The battery pack of an indoor robot lies on a 4 mm acrylic deck and must not lift or slide forward. Datum: the pack's front face, its centreline and the deck's top; x points forward.

The pack is 132 long, 104 wide and 58 high, weighs 1.03 kg and has a soft shrink wrap. A stop behind it is already there. The deck has two 5 mm holes for M4 screws at x = -24, y = ±68. A load bar crosses overhead from x = -27 to 23, with its underside at 65.

A foam pad, 26 x 94, goes between your part and the pack. It works at 2 mm thickness and then presses with 50 kPa. Allow 5 g forward, 50 N. The pack's length varies a little, so leave it 1 mm. We build 100 robots a year.

Two jobs, down and forward, fit in one piece of sheet: a hat over the pack with a tab bent down in front. I take 1.5 mm 5052-H32, laser cut, rounded at the edges, bent and painted.

The strap is 30 wide. Inside it is 105 across, half a millimetre clear of the pack on each side, and 60 high for pack and pad. Its top is then at 61.5, which leaves 3.5 under the bar.

The pad presses with 26 x 94 x 0.05 = 122 N, twelve times the pack's weight. Taken as a plain strip resting on its two walls, the top sees 1.8 N m, or 160 MPa at most. The tab's root widens the strip there, so the real stress is lower.

The tab is 50 wide, stands 1 in front of the pack and reaches down to 42, so it overlaps the pack's upper 16. With 50 N at its lower edge it bends at 50 x 18 = 900 N mm, 48 MPa. The feet turn outward, with 4.5 holes over those in the deck.

Left sharp from the laser, the edges of the tab and the walls can slit the pack's soft wrap down to the cells. They are rounded to 0.3 on both faces of the sheet, while it is still flat.

The model, in build123d:

```python
"""Battery strap. A hat over the pack, with a tab bent down over its front.

The origin lies on the deck, on the pack's centreline under the middle of the strap, 18 behind the pack's front face.
BATTERY_AT and STRAP_X are places on the robot, counted from the robot's own origin.
"""

from build123d import *

CLEARANCE = {4: 4.5, 6: 6.6}
BATTERY = (132, 104, 58)
BATTERY_AT = (296, 10)
SHEET_T, STRAP_W, STRAP_X, STRAP_FOOT, STRAP_PAD = 1.5, 30, 344, 22, 2
PACK_PLAY = 1
STRAP_TAB = (50, 42)
EDGE_R = 0.3  # on the cut edges of walls and tab, which could slit the pack's wrap
SIDES = (-1, 1)  # right, left


def bent_section(plane, middle_line, thickness, radius):
    """The edge of a bent sheet, from the corners of its middle line and the inside radius."""
    with BuildSketch(plane) as section:
        with BuildLine():
            FilletPolyline(*middle_line, radius=radius + thickness / 2)
        trace(line_width=thickness)
    return section.sketch.clean()


STRAP_SCREW_X, STRAP_SCREW_Y = -6, BATTERY[1] / 2 + 16
STRAP_H, STRAP_INSIDE = BATTERY[2] + STRAP_PAD, BATTERY[1] / 2 + 0.5
STRAP_TAB_X = BATTERY_AT[0] + BATTERY[0] / 2 + PACK_PLAY - STRAP_X

wall, top, tab = STRAP_INSIDE + SHEET_T / 2, STRAP_H + SHEET_T / 2, STRAP_TAB_X + SHEET_T / 2
half = [(wall + STRAP_FOOT, SHEET_T / 2), (wall, SHEET_T / 2), (wall, top)]
with BuildPart() as part:
    extrude(bent_section(Plane.YZ, half + [(-y, z) for y, z in half[::-1]], SHEET_T, SHEET_T), STRAP_W / 2, both=True)
    extrude(bent_section(Plane.XZ, [(0, top), (tab, top), (tab, STRAP_TAB[1])], SHEET_T, SHEET_T), STRAP_TAB[0] / 2, both=True)
    with Locations([(STRAP_SCREW_X, s * STRAP_SCREW_Y) for s in SIDES]):
        Hole(CLEARANCE[4] / 2)
    upright = [edge for edge in part.edges().filter_by(Axis.Z) if edge.length > 2 * SHEET_T]  # their rounding runs on along the bends
    tab_end = part.edges().filter_by_position(Axis.Z, STRAP_TAB[1] - 0.01, STRAP_TAB[1] + 0.01).filter_by(Axis.Y)
    fillet([*upright, *tab_end], EDGE_R)

result = part.part
```
